- Adds at least 1.2 litres of displacement to a floating robot, low between its two screw drums, and steadies the sonar's tail.
- Datum: the sonar's axis, z = 0 half a millimetre behind its clamp, z astern, y up.
- Sonar tail: 54 mm across, ends at z = 107.5. Its lead leaves the end and rises near z = 145.
- Clamp ahead: 70 mm across.
- The drums' flights turn 61 mm to either side.
- Above: screw heads at y = 40 as far as z = 68, the hull at y = 90. Below: ground at y = -73.
- The tow post, bolted to the hull's stern once the float is on, offers an M4 screw at y = 65, pointing forward, its face at z = 261.5. It hangs down to y = 36.5 over the float.
- Length free: 310 mm.
- Slides on from astern.
- Scrapes over rubble; sewage to 5 m.
- 100 a year.

The lift has to come from an odd-shaped space, so the float follows it. A thin shell of sintered PA12, filled with poured foam, needs no mould at this volume, only a mandrel that keeps the sonar's bore and the lead's well free during the pour, as neither has a wall of its own. The foam backs the 1.5 mm walls against pressure and knocks.

It starts as a 70 mm tube, level with the clamp. Past the screw heads it swells into a belly 100 wide and 80.5 high, which stays 11 mm from the flights, 28 off the ground and 1 under the post's lower end. Over its 166 mm of full section the belly alone displaces about 0.756 × 1.66 = 1.25 litres, less 0.04 for the lead's well. It tapers again at the stern, 296.5 mm from the front.

A 54.3 mm bore takes the sonar's tail, backed by four ribs. Behind it a well 18 mm wide lets the lead rise.

A fin 5 mm thick carries a boss up to the post. Its 5.6 mm hole holds a heat-set M4 insert, so one screw keeps the float on.

CAD program (CadQuery, mm):

```python
"""Keel float. A foam-filled shell behind the collar; z looks astern, and y up to the fin that the tow post holds."""

import cadquery as cq

LEAD_IN = 0.5
INSERT_D = 5.6
INSERT_HOLE_L = 9.5
INSERT_BOSS_D = 11.5
STERN = 123
KEEL_SCREW_Z = 138
SONAR_Y = -301
SONAR_Z = 73
SONAR_D = 54
SONAR_L = 270
COLLAR_Y, COLLAR_D, COLLAR_T = -147, 70, 16
KEEL_Y, KEEL_END, KEEL_D = COLLAR_Y + COLLAR_T / 2 + 0.5, 158, COLLAR_D
KEEL_WALL, KEEL_EDGE, KEEL_BORE, KEEL_LIP, KEEL_RIB, KEEL_RIBS = 1.5, 4, SONAR_D + 0.3, 3, 2, 4
BELLY_W, BELLY_UP, BELLY_DOWN, BELLY_CORNER = 100, 35.5, 45, 24
BELLY_FROM, BELLY_FULL, BELLY_TO, BELLY_SWEEP_D, KEEL_END_D = -66, -32, 134, 120, 62
KEEL_WELL_W, KEEL_WELL_L, FIN_T, FIN_W, FIN_BOSS_L = 18, 46, 5, 40, 12

KEEL_L, KEEL_SEAT_L = KEEL_END - KEEL_Y, SONAR_Y + SONAR_L + LEAD_IN - KEEL_Y
FIN_AT = (0, KEEL_SCREW_Z - SONAR_Z, STERN - KEEL_Y)


def keel_body(inset=0):
    """A tube that swells to a rounded box, and tapers again at the stern."""
    outline = [(KEEL_D, KEEL_Y), (KEEL_D, BELLY_FROM), (BELLY_SWEEP_D, BELLY_FULL), (BELLY_SWEEP_D, BELLY_TO), (KEEL_END_D, KEEL_END)]
    # The inner side starts past the axis by the inset, so that the offset brings it onto the axis
    points = [(-inset, 0), *[(d / 2, y - KEEL_Y) for d, y in outline], (-inset, KEEL_L)]
    profile = cq.Workplane("XZ").polyline(points).close()
    if inset:
        profile = profile.offset2D(-inset, "intersection")
    belly = (
        cq.Workplane("XY", origin=(0, (BELLY_UP - BELLY_DOWN) / 2, 0))
        .rect(BELLY_W - 2 * inset, BELLY_UP + BELLY_DOWN - 2 * inset)
        .extrude(KEEL_L)
        .edges("|Z")
        .fillet(BELLY_CORNER - inset)
    )
    return profile.revolve(360, (0, 0, 0), (0, 1, 0)).intersect(belly)


def keel_hollow():
    """Behind the lip and round the ribs that bear on the sonar's tail."""
    lip = cq.Workplane("XY").rect(2 * BELLY_SWEEP_D, 2 * BELLY_SWEEP_D).extrude(KEEL_LIP)
    hollow = keel_body(KEEL_WALL).cut(lip)
    rib = cq.Workplane("XY").box(BELLY_SWEEP_D / 2, KEEL_RIB, KEEL_SEAT_L, centered=(False, True, False))
    for i in range(KEEL_RIBS):
        hollow = hollow.cut(rib.rotate((0, 0, 0), (0, 0, 1), 45 + i * 360 / KEEL_RIBS))
    return hollow


def sonar_room():
    """The sonar's tail, and the well in which its lead rises."""
    well_l = KEEL_WELL_L + KEEL_WELL_W / 2
    well = (
        cq.Workplane("XZ", origin=(0, -KEEL_WELL_W / 2, KEEL_SEAT_L - KEEL_WELL_W / 2 + well_l / 2))
        .rect(KEEL_WELL_W, well_l)
        .extrude(-KEEL_D)
        .edges("|Y")
        .fillet(KEEL_EDGE)
    )
    return cq.Workplane("XY").circle(KEEL_BORE / 2).extrude(KEEL_SEAT_L).union(well)


top = FIN_AT[1]
fin = (
    cq.Workplane("XY", origin=(0, 0, FIN_AT[2] - FIN_BOSS_L))
    .polyline([(FIN_W / 2, KEEL_D / 4), (INSERT_BOSS_D / 2 - 1, top), (1 - INSERT_BOSS_D / 2, top), (-FIN_W / 2, KEEL_D / 4)])
    .close()
    .extrude(FIN_T)
)
boss = cq.Workplane("XY", origin=FIN_AT).circle(INSERT_BOSS_D / 2).extrude(-FIN_BOSS_L)
insert_hole = cq.Workplane("XY", origin=FIN_AT).circle(INSERT_D / 2).extrude(-INSERT_HOLE_L)

keel = (
    keel_body()
    .union(fin)
    .union(boss)
    .cut(insert_hole)
    .cut(keel_hollow())
    .cut(sonar_room())
    .faces("<Z")
    .edges(cq.selectors.RadiusNthSelector(0))
    .chamfer(LEAD_IN)
)

result = keel
```
